A square servo motor is closed at its driven end by this bracket, which also joins it to a reducer. Datum: the joint face; plus is towards the motor.
- Reducer: 110 mm bore, 5 mm deep, then a well about 100 mm across to -25 mm. Four M8 screws on a 145 mm circle, at 45°, put in from the motor's side.
- Motor frame: 130 mm square with scooped corners, starting at +11 mm, bore 116 mm. Four M5 tie bolts at ±56, ±34 mm end in the bracket.
- Bearing 6305, 62 mm outside, from -15 to +2 mm. It locates the shaft both ways and carries about 1.1 kN, which turns with the shaft.
- Coil ends reach forward to +9 mm, within 105 mm across.
- The bearing may reach 130 °C.
- Quantity: 2,000 a year.

Because the load turns with the shaft, it runs round the bearing's outer ring, which would creep in a sliding seat. The seat is therefore 0.015 mm tight. In aluminium that grip would vanish with the heat, since 62 mm grows about 0.07 mm more than steel over the 110 K from 20 to 130 °C. Cast iron keeps it.

The bracket is sand cast, turned on both sides and milled round its flange. The bearing sits between a shoulder of 54 mm bore and a groove for a 62 mm circlip. Its hub, 80 mm across, reaches into the reducer's well, which saves length.

Spigots of 109.98 and 115.98 mm centre it on reducer and frame. A pocket behind the bearing clears the coils by 2 mm. At the corners the flange is thinned to 6 mm, so the M8 heads sit in the frame's scoops. The tie bolts' holes are tapped M5.

CAD program (CadQuery, mm):

```python
"""Front bracket.

The part's z = 0 is the joint face, and z points to the motor. Names that begin with AT_ count from the reducer's
mounting face, 157 mm ahead of the joint face.
"""

import math
import cadquery as cq

FRONT_BEARING, AT_FRONT_BEARING = (25, 62, 17), 142  # 6305
FRONT_SEAT_FIT = 0.015  # M7: the load turns with the shaft, so it runs round the 6305's outer ring, which would creep in a sliding seat
SPIGOT_PLAY = 0.02  # H7/j6 at both spigots
AT_MOTOR = 157
MOTOR_W = 130
SCOOP_AT = 43
SCOOP_R = 10
MOTOR_EDGE_R = 2
MOTOR_SPIGOT_D, MOTOR_SPIGOT_H, MOTOR_CIRCLE, MOTOR_CORNER_D = 110, 3.5, 145, 162  # 130 mm servo face
BRACKET_T, EAR_T, HUB_D, AT_HUB = 11, 6, 80, 135
FRAME_SPIGOT_H = 4
TIE_X = 56
TIE_Y = 34
STATOR_D = 116
AT_FRAME = AT_MOTOR + BRACKET_T
CLEARANCE_HOLE = {3: 3.4, 4: 4.5, 5: 5.5, 8: 9}

BRACKET_CLIP = (65, 2.15, 2)  # DIN 472 62 x 2
BRACKET_BORE, SPIGOT_BORE = 54, 110
FRONT_SEAT_D = FRONT_BEARING[1] - FRONT_SEAT_FIT

seat_r, hub_r, clip_r = FRONT_SEAT_D / 2, HUB_D / 2, BRACKET_CLIP[0] / 2
motor_spigot_r = (MOTOR_SPIGOT_D - SPIGOT_PLAY) / 2
frame_spigot_r = (STATOR_D - SPIGOT_PLAY) / 2
at_spigot = AT_MOTOR - MOTOR_SPIGOT_H
at_frame_end = AT_FRAME + FRAME_SPIGOT_H
at_floor = AT_FRAME - FRAME_SPIGOT_H

# The turned piece, drawn in (radius, AT_) coordinates
turned = (
    cq.Workplane("XZ", origin=(0, 0, -AT_MOTOR))
    .moveTo(seat_r, AT_HUB + 0.7)
    .lineTo(seat_r + 0.7, AT_HUB)
    .lineTo(hub_r - 0.5, AT_HUB)
    .lineTo(hub_r, AT_HUB + 0.5)
    .lineTo(hub_r, at_spigot - 3)
    .tangentArcPoint((hub_r + 3, at_spigot), relative=False)
    .lineTo(motor_spigot_r - 0.6, at_spigot)
    .lineTo(motor_spigot_r, at_spigot + 0.6)
    .lineTo(motor_spigot_r, AT_MOTOR)
    .lineTo(MOTOR_W * 0.7, AT_MOTOR)
    .lineTo(MOTOR_W * 0.7, AT_FRAME)
    .lineTo(frame_spigot_r, AT_FRAME)
    .lineTo(frame_spigot_r, at_frame_end - 0.6)
    .lineTo(frame_spigot_r - 0.6, at_frame_end)
    .lineTo(SPIGOT_BORE / 2, at_frame_end)
    .lineTo(SPIGOT_BORE / 2, at_floor + 1)
    .tangentArcPoint((SPIGOT_BORE / 2 - 1, at_floor), relative=False)
    .lineTo(BRACKET_BORE / 2, at_floor)
    .lineTo(BRACKET_BORE / 2, AT_FRONT_BEARING + FRONT_BEARING[2])
    .lineTo(seat_r, AT_FRONT_BEARING + FRONT_BEARING[2])
    .lineTo(seat_r, AT_FRONT_BEARING)
    .lineTo(clip_r, AT_FRONT_BEARING)
    .lineTo(clip_r, AT_FRONT_BEARING - BRACKET_CLIP[1])
    .lineTo(seat_r, AT_FRONT_BEARING - BRACKET_CLIP[1])
    .close()
    .revolve(360, (0, 0, 0), (0, 1, 0))
)

# The front bracket's flange: the square with its corners cut off
ears = (
    cq.Workplane("XY")
    .rect(MOTOR_W, MOTOR_W)
    .extrude(MOTOR_W, both=True)
    .edges("|Z")
    .chamfer(MOTOR_W - MOTOR_CORNER_D / math.sqrt(2))
)


def at_side(edge):
    center = edge.Center()
    return max(abs(center.x), abs(center.y)) > MOTOR_W / 2 - 1


# The motor's outline: a square with a scoop for a screw head at each corner
motor = (
    cq.Workplane("XY")
    .rect(MOTOR_W, 2 * SCOOP_AT)
    .extrude(MOTOR_W, both=True)
    .union(cq.Workplane("XY").rect(2 * SCOOP_AT, MOTOR_W).extrude(MOTOR_W, both=True))
)
motor = motor.edges("|Z").filter(lambda e: not at_side(e)).fillet(SCOOP_R)
motor = motor.edges("|Z").filter(at_side).fillet(MOTOR_EDGE_R)

scoops = (
    cq.Workplane("XY", origin=(0, 0, EAR_T))
    .circle(MOTOR_W)
    .extrude(BRACKET_T - EAR_T)
    .cut(motor)
)

motor_screw_holes = (
    cq.Workplane("XY")
    .polarArray(MOTOR_CIRCLE / 2, 45, 360, 4)
    .circle(CLEARANCE_HOLE[8] / 2)
    .extrude(MOTOR_W, both=True)
)
tie_holes = (
    cq.Workplane("XY")
    .rarray(2 * TIE_X, 2 * TIE_Y, 2, 2)
    .circle(5 / 2)
    .extrude(MOTOR_W, both=True)
)

result = turned.intersect(ears).cut(scoops).cut(motor_screw_holes).cut(tie_holes)
```
